- Link between shoulder (J2) and elbow (J3) of a hanging robot. Axes parallel, 790 mm apart.
- Datum: J2 reducer's output face; "front" is toward the reducer. J3's output face lies 70 mm in front.
- J2 output: 160 mm across, twelve 10 mm bolts on 130 mm, one 10 mm dowel. J3 output: 108 mm, nine 8 mm bolts on 86 mm, one 8 mm dowel.
- Peak torque 3,060 N m at J2, 1,029 N m at J3.
- A 16 mm harness enters on J2's axis and leaves on J3's, both at the rear, through M32 × 1.5 glands. It must stay free of grease.
- Swing 260°. A 32 mm pin, 143.5 mm from J2 and midway in the remaining sector, must stop the arm just past each end. It comes from the front and ends 23 mm behind the datum.
- Elbow buffers, 20 mm across, 104 mm from J3 and 81 mm in front, need a 30 mm wide counterpart on the centre line. It must clear the elbow's face, 92 mm in front.
- The turret's cast wall is 28 mm in front within 160 mm of J2.
- The zero gauge needs a 4 mm pin hole in the arm's edge, level with each axis: at J2 11 mm behind the datum, at J3 50 mm in front and on the opposite edge.
- Dust, spatter. 200 a year.

The arm is held from one side only, so stiffness leads. Ductile iron is more than twice as stiff as aluminium in the same section, and a cored sand casting makes the harness's way in one piece.

The body is a closed box that narrows from about 198 mm wide at J2 to 136 mm, with 7 mm walls in the slim part. Even if J2's whole 3,060 N m reached that section, its modulus of about 64,000 mm³ would hold the stress near 50 MPa.

Behind J2's bolts the wall is 30 mm thick and closed. The tapped holes end blind in it, which keeps grease out of the harness room, and an O-ring groove round them seals the joint. The one core hole in the front face is 30 mm and takes a plug.

The flanks near J2 are shaped to meet the pin just past the range, so no separate stop is needed there. At J3 a cast lug, 30 mm wide, meets the buffers. The carriers' seats are milled round, and a jig located in them guides bolt and dowel holes.

CAD program (build123d, mm):

```python
"""Upper arm. z runs from J2's axis to J3's, and +y is the front, here called the inner side. The datum, J2's output face, lies at y = -135."""

import math
from functools import cache
from typing import NamedTuple
from build123d import *

UPPER_ARM = 790
PITCH = {3: 0.5, 4: 0.7, 5: 0.8, 6: 1, 8: 1.25, 10: 1.5, 12: 1.75, 16: 2}
LEAD_IN = 0.5
PILOT_PLAY = 0.08  # on the reducers' seats, which are milled round and not bored H7
STOCK = 3  # on the machined faces of castings
DRAFT = 1.5
O_CORD, O_GROOVE = 3, (4, 2.3)  # cord; width and depth of its groove
AXES = {"X": (Vector(1, 0, 0), Vector(0, 1, 0), Vector(0, 0, 1)), "Y": (Vector(0, 1, 0), Vector(1, 0, 0), Vector(0, 0, 1)), "Z": (Vector(0, 0, 1), Vector(1, 0, 0), Vector(0, 1, 0))}
CENTRE = (0, 0)


def polar(radius, angle, at=CENTRE):
    return at[0] + radius * math.cos(math.radians(angle)), at[1] + radius * math.sin(math.radians(angle))


def ring(circle, count, start=0, at=CENTRE):
    return [polar(circle / 2, start + 360 * k / count, at) for k in range(count)]


def both(size, about=0):
    return about - size, about + size


def oblong(us, vs, radius):
    """The corners (u, v, radius) of a rounded rectangle."""
    return [(us[0], vs[0], radius), (us[1], vs[0], radius), (us[1], vs[1], radius), (us[0], vs[1], radius)]


def neighbours(items):
    return zip(items[-1:] + items[:-1], items, items[1:] + items[:1])


def anticlockwise(corners):
    return corners if sum(a[0] * b[1] - a[1] * b[0] for a, b, _ in neighbours(corners)) > 0 else corners[::-1]


def bends(corners):
    """For each corner: its point, its radius, the ways in and out, and the angle that it turns to the left."""
    for a, b, c in neighbours(corners):
        into, out = Vector(b[0] - a[0], b[1] - a[1]).normalized(), Vector(c[0] - b[0], c[1] - b[1]).normalized()
        yield Vector(b[0], b[1]), b[2], into, out, math.atan2(into.cross(out).Z, into.dot(out))


def arcs(corners):
    """Start, middle, end and centre of each corner's arc, and its turn."""
    for point, radius, into, out, turn in bends(corners):
        leg = radius * math.tan(abs(turn) / 2)
        centre = point - into * leg + Vector(-into.Y, into.X) * math.copysign(radius, turn)
        middle = centre + (point - centre).normalized() * radius if radius else point
        yield point - into * leg, middle, point + out * leg, centre, turn


def sketch(corners, plane=Plane.XY):
    rounds, edges = list(arcs(corners)), []
    for (start, middle, end, _, _), following in zip(rounds, rounds[1:] + rounds[:1]):
        if (end - start).length > 1e-6:
            edges.append(Edge.make_three_point_arc(start, middle, end))
        if (following[0] - end).length > 1e-6:
            edges.append(Edge.make_line(end, following[0]))
    return plane.location * Face(Wire(edges))


def half_section(points, plane=Plane.XY):
    """A section to revolve about the plane's normal, from (diameter, height) or (diameter, height, radius)."""
    return sketch([(p[0] / 2, p[1], p[2] if len(p) > 2 else 0) for p in points], Plane(plane.origin, plane.x_dir, -plane.y_dir))


class Side(NamedTuple):
    """A face that looks along an axis. Places on it are the other two coordinates, in the order x, y, z."""

    normal: str
    level: float
    frame: Location = Location()

    def point(self, at=CENTRE, depth=0):
        n, u, v = AXES[self.normal[1]]
        return (self.frame * Pos(n * self.below(depth).level + u * at[0] + v * at[1])).position

    def plane(self, at=CENTRE, depth=0):
        origin = self.point(at, depth)
        return Plane(origin, self.point((at[0] + 1, at[1]), depth) - origin, self.point(at, depth - 1) - origin)

    def place(self, at=CENTRE, depth=0):
        return self.plane(at, depth).location

    def below(self, depth):
        return self._replace(level=self.level - depth * int(self.normal[0] + "1"))

    def flipped(self):
        return self._replace(normal={"+": "-", "-": "+"}[self.normal[0]] + self.normal[1])

    def sketch(self, corners, depth=0):
        plane = self.plane(depth=depth)
        return sketch(anticlockwise([(*tuple(plane.to_local_coords(self.point(c, depth)))[:2], c[2]) for c in corners]), plane)


class Holes(NamedTuple):
    """Like holes. A pitch makes them tapped; sink is a counterbore (diameter, depth), cone a countersink, above the stock over the face, spare the drilling past a reamer's end."""

    name: str
    side: Side
    points: list
    d: float
    depth: float
    pitch: float = 0
    through: bool = False
    sink: tuple = ()
    cone: float = 0
    reamed: bool = False
    above: float = 0
    spare: float = 2

    @property
    def drilled(self):
        return self.depth + (0 if self.through else 3 * self.pitch + self.spare * self.reamed)

    def cut(self):
        d, core = self.d, self.d - self.pitch - 0.2 * self.reamed
        point = 0.18 * core * (core <= 25)  # larger drills are flat-bottomed
        if self.sink:
            wall = [(self.sink[0], self.above), (self.sink[0], -self.sink[1]), (d, -self.sink[1])]
        elif self.cone:
            wall = [(self.cone, 0), (d, (d - self.cone) / 2)]
        else:
            wall = [(d, self.above)]
        wall.append((d, -self.depth))
        if self.through:
            wall.append((0, -self.depth))
        else:
            wall += [(core, -self.depth), (core, -self.drilled)] * (core < d) + [(0, -self.drilled - point)]
        drill = Solid.revolve(half_section([(0, wall[0][1]), *dict.fromkeys(wall)]), 360, Axis.Z)
        add([self.side.place(at) * drill for at in self.points], mode=Mode.SUBTRACT)


def tapped(name, side, points, d, depth, pitch=0, **more):
    return Holes(name, side, points, d, depth, pitch or PITCH[d], **more)


def zero_hole(side, at, depth=6):
    """At an axis's zero, gauge pins in this hole and in its fellow on the next link lie in one plane with the axis."""
    return Holes("pin hole of the zero gauge", side, [at], 4, depth, reamed=True, above=1, spare=0)


class Seat(NamedTuple):
    """A stepped bore: (diameter, depth) from the widest on. Diameters in fits have a lead-in; cored is the hole that is there before, in all steps or in each."""

    name: str
    side: Side
    at: tuple
    steps: list
    fits: tuple = ()
    above: float = 0
    cored: float = 0

    def cut(self):
        wall, top = [], self.above
        for d, depth in self.steps:
            wall += [(d + 2 * LEAD_IN, top), (d, top - LEAD_IN)] if d in self.fits else [(d, top)]
            wall.append((d, top := -depth))
        plane = self.side.plane(self.at)
        revolve(half_section([(0, self.above), *wall, (0, top)], plane), Axis(plane.origin, plane.z_dir), mode=Mode.SUBTRACT)


class Groove(NamedTuple):
    """The groove of a face O-ring with that bore."""

    name: str
    side: Side
    at: tuple
    bore: float

    def cut(self):
        plane, inner = self.side.plane(self.at), self.bore + O_CORD - O_GROOVE[0]
        revolve(half_section(oblong((inner, inner + 2 * O_GROOVE[0]), (-O_GROOVE[1], 0), 0), plane), Axis(plane.origin, plane.z_dir), mode=Mode.SUBTRACT)


def machine(*features):
    for feature in features:
        feature.cut()


def spin(points, plane=Plane.XY, mode=Mode.ADD):
    revolve(half_section(points, plane), Axis(plane.origin, plane.z_dir), mode=mode)


@cache
def drafted(normal, parting, corners, height, edge, draft):
    side = Side(normal, parting)
    with BuildPart() as lump:
        extrude(side.sketch(list(corners)), height, taper=draft)
        if edge:
            fillet(lump.faces().sort_by(Axis(side.point(), side.plane().z_dir))[-1].edges(), edge)
    return lump.part


def slab(axis, parting, corners, reach, edge=0, draft=DRAFT):
    """A lump of a casting: widest at the parting, drafted from there to each level in reach, with rounded edges."""
    for level in reach:
        add(drafted("+-"[level < parting] + axis, parting, tuple(corners), abs(level - parting), edge, draft))


def eased(rows, count):
    """Rows at even steps, on curves that pass through the given ones and never overshoot."""
    rates = [[(v - u) / (b[0] - a[0]) for u, v in zip(a, b)] for a, b in zip(rows, rows[1:])]
    slopes = [rates[0], *([2 * p * q / (p + q) if p * q > 0 else 0 for p, q in zip(a, b)] for a, b in zip(rates, rates[1:])), rates[-1]]
    for step in range(count):
        s = rows[0][0] + (rows[-1][0] - rows[0][0]) * step / (count - 1)
        k = max(i for i in range(len(rows) - 1) if rows[i][0] <= s)
        h = rows[k + 1][0] - rows[k][0]
        t = (s - rows[k][0]) / h
        yield [(1 + 2 * t) * (1 - t) ** 2 * a + t * (1 - t) ** 2 * h * p + t * t * (3 - 2 * t) * b + t * t * (t - 1) * h * q for a, b, p, q in zip(rows[k], rows[k + 1], slopes[k], slopes[k + 1])]


def waisted(low, high, parting, left, right, low_radius, high_radius):
    """A limb's section: u runs along the mould's pull from low to high, and the flanks lean in from the parting."""
    under, over = (math.tan(math.radians(DRAFT)) * size for size in (parting - low, high - parting))
    return [(low, left + under, low_radius), (parting, left, 0), (high, left + over, high_radius), (high, right - over, high_radius), (parting, right, 0), (low, right - under, low_radius)]


class Reducer(NamedTuple):
    """The carrier's output face is z = 0 and the input comes from +z. The inside is laid out as usual, with the spur wheels as their pitch circles."""

    outside: float
    pilot: float
    flange: tuple
    length: float
    hub: float
    bore: float
    hub_circle: float
    hub_bolt: int
    spread: tuple
    dowel: tuple  # diameter, length, and angle from a crank
    case_circle: float
    case_bolt: int
    case_count: int
    crank_circle: float
    crank: float
    teeth: tuple  # of the input gear and of a planet wheel
    pins: int
    planets: float  # where their wheels begin

    @property
    def ratio(self):
        return 1 + self.pins * self.teeth[1] / self.teeth[0]

    @property
    def sun(self):
        return self.crank_circle * self.teeth[0] / sum(self.teeth)

    @property
    def planet(self):
        return self.crank_circle - self.sun

    def dowel_holes(self, side):
        return Holes("dowel of the carrier", side, [polar(self.hub_circle / 2, self.dowel[2])], self.dowel[0], self.dowel[1] / 2 + 0.5, reamed=True)

    def hub_bolts(self, at=CENTRE):
        return [polar(self.hub_circle / 2, post + angle, at) for post in (60, 180, 300) for angle in self.spread]

    def case_bolts(self, at=CENTRE):
        return ring(self.case_circle, self.case_count, 90 if self.case_count % 4 else 0, at)

    @property
    def case_seat(self):
        return self.pilot + PILOT_PLAY

    @property
    def hub_seat(self):
        return self.hub + PILOT_PLAY

    @property
    def race(self):
        return self.pilot - 10

    @property
    def cheek(self):
        return round(0.3 * self.length)

    @property
    def disc(self):
        return (self.length - 2 * self.cheek - 3) / 2


J2_REDUCER = Reducer(221, 186, (7, 35), 70, 160, 41, 130, 10, (-27, -9, 9, 27), (10, 24, 21), 202, 10, 12, 69, 22, (15, 54), 40, 2)
J3_REDUCER = Reducer(159, 133, (6, 28), 58, 108, 29, 86, 8, (-22, 0, 22), (8, 20, 19), 146, 6, 12, 50.4, 16, (14, 49), 40, 60)


def casting(outside, room, cuts, *more):
    """A casting or moulding: its outside less its core, then the machining of each set-up."""
    with BuildPart() as made:
        add(outside)
        if room:
            add(room, mode=Mode.SUBTRACT)
        machine(*(cut for setup in cuts.values() for cut in setup), *more)
    return made.part


J2_WALL = Side("-Y", -100)
J2_OUTPUT = Side("+Y", J2_WALL.level - J2_REDUCER.flange[1])
J3_OUTPUT = Side("+Y", -65)
J3_AT = (0, UPPER_ARM)
J2_HUB_FACE, J3_HUB_FACE = Side("-Y", -208), Side("-Y", -132)
HUB_FLOOR = 21
ARM_ROWS = [  # z; y of the outer and the inner face; half the width; edge radius
    (10, -176, -128, 99, 20), (80, -192, -124, 93, 20), (160, -186, -116, 87, 19), (205, -180, -108, 86, 19), (260, -173, -86, 84, 18), (330, -164, -78, 78, 17), (400, -156, -82, 73, 16),
    (480, -149, -92, 69, 15), (620, -141, -90, 68, 15), (700, -135, -78, 71, 16), (780, -114, -70, 75, 17)]
ARM_ROOM_ROWS = [  # the same for the room inside
    (20, -188, -140, 34, 10), (90, -184, -134, 62, 12), (160, -179, -124, 78, 12), (205, -173, -116, 79, 12), (260, -166, -94, 77, 11), (330, -157, -85, 71, 10), (400, -149, -89, 66, 9),
    (480, -142, -99, 62, 8), (620, -134, -97, 61, 8), (700, -127, -87, 57, 9), (775, -118, -88, 22, 9)]
J2_HUB = [(0, J2_OUTPUT.level + 11), (204, J2_OUTPUT.level + 11), (212, -172, 22), (84, J2_HUB_FACE.level - STOCK), (0, J2_HUB_FACE.level - STOCK - 1)]
J3_HUB = [(0, J3_OUTPUT.level + 10), (158, J3_OUTPUT.level + 10), (162, -112, 16), (66, J3_HUB_FACE.level - STOCK), (0, J3_HUB_FACE.level - STOCK - 1)]
CORE_FACE, CORE_AT, CORE_HOLE = Side("+Y", -93), (0, 560), 30
ROOT_WALL = [(0, -110), (320, -110), (240, -143, 30), (164, -165, 20), (0, -165)]  # the room keeps out of this, behind the J2 carrier's face, bolts and O-ring
LUG_HALF, LUG_RADIUS = 15, 107  # the lug of the J3 stop
ARM_GLAND, HUB_CORE = 32, 24
ARM_CUTS = {
    "inner side": [
        Seat("J2 carrier seat", J2_OUTPUT.below(-4), CENTRE, [(J2_REDUCER.outside + 9, 0), (J2_REDUCER.hub_seat, 4)], (J2_REDUCER.hub_seat,), above=11),
        Seat("J3 carrier seat", J3_OUTPUT.below(-3), J3_AT, [(J3_REDUCER.outside + 13, 0), (J3_REDUCER.hub_seat, 3)], (J3_REDUCER.hub_seat,), above=6),
        Seat("seat of the core plug", CORE_FACE, CORE_AT, [(CORE_HOLE + 10, 0), (CORE_HOLE, 9)], above=5, cored=CORE_HOLE - 2 * STOCK),
        J2_O_RING := Groove("O-ring round the bolts of the J2 carrier", J2_OUTPUT, CENTRE, 146),
        J3_O_RING := Groove("O-ring round the bolts of the J3 carrier", J3_OUTPUT, J3_AT, 98),
    ],
    "outer side": [
        Seat("J2 gland face", J2_HUB_FACE, CENTRE, [(110, 0)], above=6, cored=HUB_CORE),
        Seat("J3 gland face", J3_HUB_FACE, J3_AT, [(90, 0)], above=6, cored=HUB_CORE),
    ],
}
ARM_CUTS["jig"] = [  # it locates in the carriers' seats
    J2_DOWELS := J2_REDUCER.dowel_holes(Side("+Z", 0, J2_OUTPUT.place()))._replace(spare=0),
    J3_DOWELS := J3_REDUCER.dowel_holes(Side("+Z", 0, J3_OUTPUT.place(J3_AT)))._replace(spare=0),
    tapped("J2 carrier", J2_OUTPUT, J2_REDUCER.hub_bolts(), J2_REDUCER.hub_bolt, 17),
    tapped("J3 carrier", J3_OUTPUT, J3_REDUCER.hub_bolts(J3_AT), J3_REDUCER.hub_bolt, 15),
    tapped("J2 gland", J2_HUB_FACE, [CENTRE], ARM_GLAND, 10, 1.5, through=True),
    tapped("J3 gland", J3_HUB_FACE, [J3_AT], ARM_GLAND, 13, 1.5, through=True),
]
ARM_ZEROS = [zero_hole(Side("+X", 104), (-146, 0)), zero_hole(Side("-X", -80), (-85, UPPER_ARM))]


def arm_loft(rows):
    loft([sketch(waisted(-half, half, 0, outer, inner, radius, radius), Plane.XY.offset(z)) for z, outer, inner, half, radius in eased(rows, 15)])


@cache
def arm_outside():
    """The upper arm as cast, parted through both axes."""
    with BuildPart() as cast:
        arm_loft(ARM_ROWS)
        slab("X", 0, oblong((-86, -46), both(13, UPPER_ARM - LUG_RADIUS), 4), both(LUG_HALF))
        for hub, at in ((J2_HUB, CENTRE), (J3_HUB, J3_AT)):
            with BuildPart():
                spin(hub, Side("+Y", 0).plane(at))
                ridge = hub[0][1] - 2
                extrude(sketch([(-120, ridge - 2.5, 0), (0, ridge, 0), (120, ridge - 2.5, 0), (120, -220, 0), (-120, -220, 0)], Plane.XY.offset(at[1] - 120)), 240, (0, 0, 1), mode=Mode.INTERSECT)
    return cast.part


@cache
def arm_room():
    """The way of the harness from hub to hub, with the core's prints."""
    with BuildPart() as core:
        arm_loft(ARM_ROOM_ROWS)
        spin(ROOT_WALL, Side("+Y", 0).plane(), Mode.SUBTRACT)
        for at, face, floor, d in ((CENTRE, J2_HUB_FACE, J2_OUTPUT, 90), (J3_AT, J3_HUB_FACE, J3_OUTPUT, 64)):
            low, high = floor.level - HUB_FLOOR, face.level + 10
            spin([(0, low), (d, low, 8), (d, high, 20), (HUB_CORE, high), (HUB_CORE, face.level - 30), (0, face.level - 34)], Side("+Y", 0).plane(at))
        spin([(0, -125), (CORE_HOLE - 2 * STOCK, -125), (CORE_HOLE - 2 * STOCK, -60), (0, -55)], Side("+Y", 0).plane(CORE_AT))
    return core.part


result = casting(arm_outside(), arm_room(), ARM_CUTS, *ARM_ZEROS)
```
